Each wheel of a 10.3 kg skid-steer robot turns on its own stub axle; at four per robot that makes 200 a year. Distances run outward from the robot's middle plane, in mm. Two bearings of bore 12 sit at 60 to 66 and 100 to 106, and a wall stands at 59.4. Between them, belt pulleys of bore 12, on two of the axles with a spacer, fill 68 to 91, driven by a 4 x 4 x 20 key, and a loose sleeve fills 91 to 100. A seal lip runs on a 12 mm diameter from 107 to 115. The wheel's hexagonal hub, bore 9, sits at 123 to 133 and is driven by a 3 mm cross pin at 127.5. An M8 nut clamps hub and wheel, its outer end at 149. The wheel may push up with 240 N at 147, and the drive gives 3.2 N m. Mud and water reach the outer end.

I turn it from stainless 303, which cuts freely and leaves a rust-free track for the seal lip. The keyway and the pin's hole follow on the mill.

A collar of 15 mm, only 2 wide, separates the inner bearing from the pulleys, so the whole stack locates against its two faces. It stays at 15 so that it touches only the bearing's inner ring. The shaft is 12 mm up to 123 and steps to 9 there, which gives the hub a shoulder to be clamped against. The M8 end runs to 150.

The weakest section is the 9 mm seat where the pin passes through. The wheel load makes 240 x 19.5 = 4700 N mm there. With the hole taken out, the section modulus is about 31 mm³, so bending gives 150 MPa of the 190 at yield, before the nut's preload. The pin carries 3200/9 = 356 N at each side, or 50 MPa in shear.

The model, in build123d:

```python
"""Axle."""

import math
from collections import namedtuple
from build123d import *

HUB_Y = 123
HUB_L = 10
HUB_BORE = 9
AXLE_D, AXLE_END, AXLE_TIP, COLLAR_D = 12, 60, 150, 15
PULLEY_Y = 68
LANE = 10
PULLEY_FLANGE = 1
TWIN_W = 2 * LANE + 3 * PULLEY_FLANGE
KEY = 4
KEY_L = 20
KEY_DEEP = 2.5
TUB_Y = 66
Holes = namedtuple("Holes", "kind d depth out spots through pitch", defaults=(False, 0))
UP = (0, 0, 1)
DOWN = (0, 0, -1)
BACK = (1, 0, 0)
COARSE = {2: 0.4, 2.5: 0.45, 3: 0.5, 4: 0.7, 5: 0.8, 6: 1, 8: 1.25, 12: 1.75, 16: 2}
CLEAR = {2: 2.4, 2.5: 2.9, 3: 3.4, 4: 4.5, 5: 5.5, 8: 8.4}
LEAD_IN = 0.4
CENTRE_HOLE = 2.2
TOP = (Align.CENTER, Align.CENTER, Align.MAX)


def facing(at, out):
    return Location(Plane(at, z_dir=out))


def drill(*sets):
    """Cuts sets of holes in the part that is being built. A blind thread has its core drilled two pitches deeper, a blind reamed hole 1 mm."""
    for kind, d, depth, out, spots, through, pitch in sets:
        with Locations(*[facing(at, out) for at in spots]):
            Cylinder((CLEAR[d] if kind == "sunk" else d) / 2, depth, align=TOP, mode=Mode.SUBTRACT)
            if kind == "sunk":
                Cone(d / 2, 1.12 * d, 0.62 * d, align=TOP, mode=Mode.SUBTRACT)
            if kind == "seat":
                Cone(d / 2, d / 2 + LEAD_IN, LEAD_IN, align=TOP, mode=Mode.SUBTRACT)
            if kind == "tap" and not through:
                pitch = pitch or COARSE[d]
                Cylinder((d - pitch) / 2, depth + 2 * pitch, align=TOP, mode=Mode.SUBTRACT)
            if kind == "pointed" or kind == "ream" and not through:
                size, deep = (d, depth) if kind == "pointed" else (round(d - 0.2, 1), depth + 1)
                Cylinder(size / 2, deep, align=TOP, mode=Mode.SUBTRACT)
                add(Solid.make_cone(size / 2, 0, 0.3 * size, Plane((0, 0, -deep), z_dir=DOWN)), mode=Mode.SUBTRACT)


def half_section(outline):
    """The sketch that is revolved about z, from points (diameter, z)."""
    with BuildSketch(Plane.XZ) as section:
        Polygon(*[(d / 2, z) for d, z in outline], align=None)
    return section.sketch


def centre_hole(z, inward):
    """The points of a 60 degree centre hole in an outline, from the axis out."""
    return [(0, z + inward * CENTRE_HOLE), (2 * CENTRE_HOLE * math.tan(math.radians(30)), z)]


HUB_END = HUB_Y + HUB_L
AXLE_INNER = [(11, AXLE_END), (AXLE_D, AXLE_END + 0.5), (AXLE_D, TUB_Y), (COLLAR_D, TUB_Y)]
AXLE_OUTER = [(6.4, AXLE_TIP), (8, AXLE_TIP - 0.8), (8, HUB_END - 1), (HUB_BORE - 0.02, HUB_END - 1.5), (HUB_BORE - 0.02, HUB_Y), (11.4, HUB_Y), (AXLE_D, HUB_Y - 1), (AXLE_D, PULLEY_Y), (COLLAR_D, PULLEY_Y)]
KEY_Y = PULLEY_Y + TWIN_W / 2
HUB_PIN_Y = HUB_Y + 4.5
AXLE_HOLES = [Holes("ream", 3, HUB_BORE, BACK, [(HUB_BORE / 2, 0, HUB_PIN_Y)], True)]  # the pin slides in, and the rim's hexagon shuts it in

with BuildPart() as axle:
    revolve(half_section([(0, AXLE_END), *AXLE_INNER, *AXLE_OUTER[::-1], *centre_hole(AXLE_TIP, -1)[::-1]]), Axis.Z)
    with BuildSketch(Plane((AXLE_D / 2 - KEY_DEEP, 0, KEY_Y), x_dir=UP, z_dir=BACK)):
        SlotOverall(KEY_L, KEY)
    extrude(amount=KEY, mode=Mode.SUBTRACT)
    drill(*AXLE_HOLES)

result = axle.part
```
